Light cells on a survey robot need covers, for storage and for readings in the dark. A cell shows a white plastic window: a round rim, 16 mm across and 2.5 mm high, with a dome that ends 5 mm above its base. The rim stands on a flat black collar, 20 mm across.

The cover is pushed on and pulled off by hand, often with cold fingers. It must stay on when the cell faces sideways, and mustn't scratch the dome. Light mustn't get in at the edge. A 1.2 mm cord ties it to the mast, so that it isn't lost on the pitch. Rim sizes vary by a tenth or so, and so may your part. Five per robot, 50 a year.

A plain bore tight enough to grip would be too tight or too loose as sizes vary. So the bore is 17.6 mm, well clear of the 16 mm rim, and three ribs inside it reach in to 15.6 mm. Each overlaps the rim by 0.2 mm and springs the 1.2 mm wall. PA12 nylon bends that far without cracking, and printing it from powder needs no mould for 50 a year. The caps must be dyed black: this nylon is white by nature, and a white wall 1.2 mm thick would let light through and spoil the dark readings.

At the mouth the ribs start at 16.4 mm and close in over 1.5 mm at 15°, so the cap finds the rim by itself. That leaves 1 mm of full grip. I expect about 30 N to push it on, to be tested.

The cap is 20 mm across, like the collar, and its end sits flat on it, which shuts out light. It is 18 mm long to give fingers a hold, and 15 mm deep, far above the dome. A side eye with a 2.5 mm hole takes the cord.

The part in build123d (millimetres):

```python
"""Dust cap. Pushes onto a diffuser for storage and dark readings. Origin: its middle; the cord's eye is at +x."""

import math
from build123d import *

CAP_D, CAP_L, CAP_EYE = 20, 18, 13
CAP_BORE, CAP_GRIP, CAP_RAMP, CAP_RAMP_ANGLE = 17.6, 15.6, 1.5, 15
UP = (Align.CENTER, Align.CENTER, Align.MIN)

with BuildPart() as cap:
    Cylinder(CAP_D / 2, CAP_L)
    fillet(cap.edges().group_by(Axis.Z)[-1], 2.5)
    with BuildSketch():
        with Locations((CAP_EYE - 3, 0)):
            SlotCenterToCenter(6, 6)
        with Locations((CAP_EYE, 0)):
            Circle(1.25, mode=Mode.SUBTRACT)
    extrude(amount=1.5, both=True)
    with BuildSketch(Plane.XY.offset(-CAP_L / 2)):  # three ribs spring the wall onto the diffuser's rim
        Circle(CAP_BORE / 2)
        with PolarLocations(CAP_GRIP / 2 + 1.5, 3, 60):
            Circle(1.5, mode=Mode.SUBTRACT)
    extrude(amount=CAP_L - 3, mode=Mode.SUBTRACT)
    with Locations((0, 0, -CAP_L / 2)):  # the ribs' ramp starts outside the rim; a thumb pushes it on with about 30 N
        mouth = CAP_GRIP / 2 + CAP_RAMP * math.tan(math.radians(CAP_RAMP_ANGLE))
        Cone(mouth, CAP_GRIP - mouth, 2 * CAP_RAMP, align=UP, mode=Mode.SUBTRACT)

result = cap.part
```
